A 6 kg folding side table is carried by a bar under its front edge. The bar also spaces two legs and is the axle of one half of the top. All positions are from the bar's middle.

- Two battens, 18 mm thick, centred 159.75 mm to each side, turn on it in 16.4 mm holes. They need at least 0.5 mm of side play on each face.
- Legs: inner faces 170 mm to each side, with glue sockets 16 mm across and 12 mm deep. A 0.5 mm shim lies on each face.
- A 5 x 45 mm screw comes through the 6 mm floor of each socket into the bar's end.
- The top's underside is 18 mm above the bar's axis.
- Proof load: 233 N from each batten.
- Used indoors by bare hands; marks must sand out.
- 1,500 a year.

The grip wants to be thick and the axle thin, so the bar has two diameters. The middle is 34 mm across, which fills the hand and clears the top by 1 mm. It is 300 mm long, so its shoulders leave each batten 0.75 mm of play, with as much again at the shim.

The ends are turned to 15.9 mm, to run in the battens' holes and slip into the sockets with glue. Each tenon is 32 mm long and its tip meets the socket's floor, which fixes the legs' spacing. A batten's 233 N acts 10.25 mm from the leg: 2.4 Nm, or 6 MPa in the tenon.

I turn it from sheesham dowel stock and oil it, leaving the tips bare for glue. A 3.5 mm pilot, 40 mm deep, in each end takes the screw. The rims have 0.5 mm chamfers.

CAD program (OpenSCAD, mm):

```openscad
// Handle.

$fn = 96;

THICK = 18;
HANDLE_D = 34;
HANDLE_L = 300;
CHAMFER = 0.5;
TENON_D = 15.9;
SOCKET_DEPTH = 12;
PLAY = 0.75;                        // on each side of an inner batten
SHIM_T = 0.5;
HANDLE_PILOT = 3.5;
HANDLE_PILOT_DEPTH = 40;
INNER_BATTEN_X = HANDLE_L / 2 + PLAY + THICK / 2;
INNER_LEG_X = INNER_BATTEN_X + THICK + PLAY + SHIM_T;
JOURNAL_END = INNER_LEG_X - THICK / 2;
TENON_END = JOURNAL_END + SOCKET_DEPTH;

eps = 0.01;

// Centred cylinder with both end edges chamfered
module chamfered_cylinder(h, d) {
    r = d / 2;
    rotate_extrude()
        polygon([
            [0, -h / 2],
            [r - CHAMFER, -h / 2],
            [r, -h / 2 + CHAMFER],
            [r, h / 2 - CHAMFER],
            [r - CHAMFER, h / 2],
            [0, h / 2]
        ]);
}

module tenon() {
    chamfered_cylinder(2 * TENON_END, TENON_D);
}

module handle() {
    difference() {
        union() {
            chamfered_cylinder(HANDLE_L, HANDLE_D);
            tenon();
        }
        for (end = [0, 1])
            mirror([0, 0, end])
                translate([0, 0, TENON_END - HANDLE_PILOT_DEPTH])
                    cylinder(h = HANDLE_PILOT_DEPTH + eps, d = HANDLE_PILOT);
    }
}

handle();
```
